This is the turning core of a robot's wrist joint: the hand hangs below it, a ring gear drives it from above, and a second shaft runs through its middle.

Heights are from the hand's mounting face, up positive.
- Hand: 100 mm locating bore; seven M5 screws on 56 mm radius at 75, 100, 140, 180, 220, 260 and 285°.
- A gear turns below, its back at −2.5 mm.
- Fixed arm above: underside at 7 mm; seal for a 95 mm track, from 6.8 to 10.8 mm; crossed-roller bearing, 90 mm bore, from 11 to 19 mm. Its side has a zero dot at −42°; the hub needs one that stands below it when the joint is at zero.
- Ring gear: 84 mm spigot reaching down to 15 mm, eight M4 screws on 70 mm, bore 44 mm. Over a shim it clamps the bearing's inner ring.
- Centre shaft: two bearings 15 × 35 × 11 mm, from −1 to 10 and from 12 to 23 mm.

Peak torque 110 N m; 20 kg tool with 44 N m of tilt. Oil above. 300 a year.

Three bearings, a seal and two spigots share one axis within 25 mm of height, so the hub is a turned part. Heat-treated 42CrMo4 gives firm seats that grow with the bearing rings, a durable seal track and strong short threads.

From below, a 100 mm spigot 1.5 mm high centres the hand and stays 1 mm clear of the gear. A 126 mm flange, 6 mm thick, takes the M5 threads right through and passes 1 mm under the fixed arm. Above it come the 95 mm seal track and the 90 mm bearing seat. That seat ends 0.2 mm below the bearing's top, so the ring gear clamps the bearing and not the hub.

The ring gear's spigot sits in an 84 mm recess. Its screws hold it by friction where it presses on the bearing's inner ring, at 46 mm radius: 110 / (8 × 0.046) = 299 N each. At a friction of 0.1 that takes 3.0 kN of clamping. A fully tightened M4 gives about 7 kN in class 12.9 but only about 4 kN in 8.8. A torque wrench can leave 30% less, 4.9 or 2.8 kN, so the screws must be 12.9. In the middle a 43 mm boss rises into the ring gear to hold the upper shaft bearing. A 2 mm shoulder keeps the two shaft bearings apart.

CAD program (build123d, mm):

```python
"""J5 hub, the turning core of the wrist joint. The hand's mounting face is at z = 48, up is +z."""

import cmath
from math import cos, radians, sin, tan
from typing import NamedTuple
from build123d import *

PITCH = {2.5: 0.45, 3: 0.5, 4: 0.7, 5: 0.8, 6: 1, 8: 1.25, 10: 1.5, 12: 1.75, 16: 2, 20: 2.5}  # ISO 261
TAP_DRILL = {2.5: 2.05, 3: 2.5, 4: 3.3, 5: 4.2, 6: 5, 8: 6.8, 10: 8.5, 12: 10.2, 16: 14, 20: 17.5}
CLEARANCE = {2.5: 2.9, 3: 3.4, 4: 4.5, 5: 5.5, 6: 6.6, 8: 9, 10: 11, 12: 13.5, 16: 18}  # ISO 273
COUNTERBORE = {3: 6.5, 4: 8, 5: 10, 6: 11, 8: 15, 10: 18, 12: 20, 16: 32}
SUNK_HEAD = 2.24  # ISO 10642, times the thread
FIT = 0.02  # off the radius of a spigot
LEAD = -0.5  # lead-in chamfer
CENTRE = (0, 0)


class Holes(NamedTuple):
    """Like holes that enter a face at one level."""
    face: str
    level: float
    at: list
    d: float
    depth: float
    thread: float = 0
    thread_depth: float = 0
    sunk: float = 0
    sunk_d: float = 0
    cone: float = 0
    blind: bool = False
    reamed: bool = False
    pitch: float = 0
    point: float = 140


def tapped(face, level, at, m, depth, through=False, **more):
    return Holes(face, level, at, TAP_DRILL[m], depth + (0 if through else 3 * PITCH[m]), m, depth, blind=not through, pitch=PITCH[m], **more)


def clear(face, level, at, m, depth, sunk=0, sunk_d=0, countersunk=False):
    return Holes(face, level, at, CLEARANCE[m], depth, sunk=sunk, sunk_d=sunk and (sunk_d or COUNTERBORE[m]), cone=countersunk * (SUNK_HEAD * m + 0.04))


def zero_mark(face, level, at, in_jig=False):
    """One of the two dots that stand side by side while their axis is at zero, for mastering"""
    return Holes(face, level, [at], 2.5, 1.5, blind=True, point=118 if in_jig else 140)


def interference(d):
    return 0.01 if d < 30 else 0.02


def seat_d(bearing):
    """The bore into which a bearing is pressed."""
    return bearing[1] - interference(bearing[1])


def polar(r, angle, about=CENTRE):
    return about[0] + r * cos(radians(angle)), about[1] + r * sin(radians(angle))


def circle(r, count, first=0, about=CENTRE):
    return [polar(r, first + 360 * k / count, about) for k in range(count)]


def point(face, level, u=0, v=0):
    return {"X": (level, u, v), "Y": (u, level, v), "Z": (u, v, level)}[face[-1]]


def sign(face):
    return -1 if face[0] == "-" else 1


def on(face, level, at=CENTRE):
    """The place of a piece that stands on a face."""
    return Plane(point(face, level, *at), point(face, 0, 1, 0), point(face, sign(face))).location


CROSS_BEARING = (15, 35, 11)  # 7202 B
HUB_MARK_FRAME = Rot(Z=-42)
BODY_R = 63
BODY_UNDER = 28
BODY_TOP = 48
BODY_HOLES = clear("-Z", BODY_UNDER, [polar(56, a) for a in (75, 100, 140, 180, 220, 260, 285)], 5, BODY_TOP - BODY_UNDER, sunk=0.7)
CROSS_SEAT_R = seat_d(CROSS_BEARING) / 2
J5_HUB_RECESS = (21.5, 42, 62.6, 66.8)
J5_HUB_PROFILE = [(CROSS_SEAT_R, 46.5, LEAD), (50 - FIT, 46.5, LEAD), (50 - FIT, BODY_TOP), (BODY_R, BODY_TOP, LEAD), (BODY_R, 54, LEAD), (47.5, 54), (47.5, 59, LEAD), (45, 59),
                  (45, 66.8, LEAD), (J5_HUB_RECESS[0], 66.8), (J5_HUB_RECESS[0], 71, LEAD), (CROSS_SEAT_R, 71, LEAD), (CROSS_SEAT_R, 60), (15, 60), (15, 58), (CROSS_SEAT_R, 58)]
J5_HUB_HOLES = [tapped("-Z", BODY_TOP, BODY_HOLES.at, 5, 6, through=True), tapped("+Z", 62.6, circle(35, 8), 4, 10)]
HUB_MARK = zero_mark("+X", BODY_R, (0, BODY_TOP + 3), in_jig=True)


def trace(outline):
    """The runs of an outline as complex points: (from, to) for a line, (from, to, middle, centre) for an arc."""
    spots, corners = [complex(*c[:2]) for c in outline], []
    for k, p in enumerate(spots):
        r = outline[k][2] if len(outline[k]) > 2 else 0
        a, b = ((q - p) / abs(q - p) for q in (spots[k - 1], spots[(k + 1) % len(spots)]))
        half = abs(cmath.phase(b / a)) / 2
        if r > 0:
            inward = (a + b) / abs(a + b)
            centre = p + inward * r / sin(half)
            corners.append((p + a * r / tan(half), p + b * r / tan(half), centre - inward * r, centre))
        else:
            corners.append((p - a * r, p - b * r))
    runs = [run for k, c in enumerate(corners) for run in (c, (c[1], corners[(k + 1) % len(corners)][0]))]
    return [run for run in runs if abs(run[1] - run[0]) > 1e-6]


def sketch(outline, plane=Plane.XY):
    spot = lambda p: plane.from_local_coords((p.real, p.imag, 0))
    return Face(Wire([Edge.make_three_point_arc(spot(r[0]), spot(r[2]), spot(r[1])) if len(r) > 2 else Edge.make_line(spot(r[0]), spot(r[1])) for r in trace(outline)]))


def turn(profile, axis="Z", at=CENTRE, mode=Mode.ADD):
    """Revolves a profile."""
    origin, radial, along = Vector(point(axis, 0, *at)), Vector(point(axis, 0, 1, 0)), Vector(point(axis, 1))
    return revolve(sketch(profile, Plane(origin, radial, radial.cross(along))), Axis(origin, along), mode=mode)


def drill(*groups, frame=Location()):
    for h in groups:
        r, past = h.d / 2, 0 if h.blind else 1
        wall = [(h.thread / 2, -h.thread_depth), (r, -h.thread_depth), (r, -h.depth)] if h.thread and h.depth > h.thread_depth else [(h.thread / 2 or r, -h.depth - past)]
        mouth = [(wall[0][0], 1)]
        if h.sunk:
            mouth = [(h.sunk_d / 2, 1), (h.sunk_d / 2, -h.sunk), (wall[0][0], -h.sunk)]
        if h.cone:
            mouth = [(h.cone / 2, 1), (h.cone / 2, 0), (r, r - h.cone / 2)]
        tip = (0, -h.depth - past - h.blind * r / tan(radians(h.point / 2)))
        cutter = Solid.revolve(sketch([(0, 1), *mouth, *wall, tip], Plane.XZ), 360, Axis.Z)
        add([cutter.moved(frame * on(h.face, h.level, at)) for at in h.at], mode=Mode.SUBTRACT)


with BuildPart() as p:
    turn(J5_HUB_PROFILE)
    inner, outer, floor, rim = J5_HUB_RECESS
    turn([(inner, floor), (outer, floor), (outer, rim + LEAD), (outer - LEAD, rim), (inner, rim)], mode=Mode.SUBTRACT)
    drill(*J5_HUB_HOLES)
    drill(HUB_MARK, frame=HUB_MARK_FRAME)

result = p.part
```
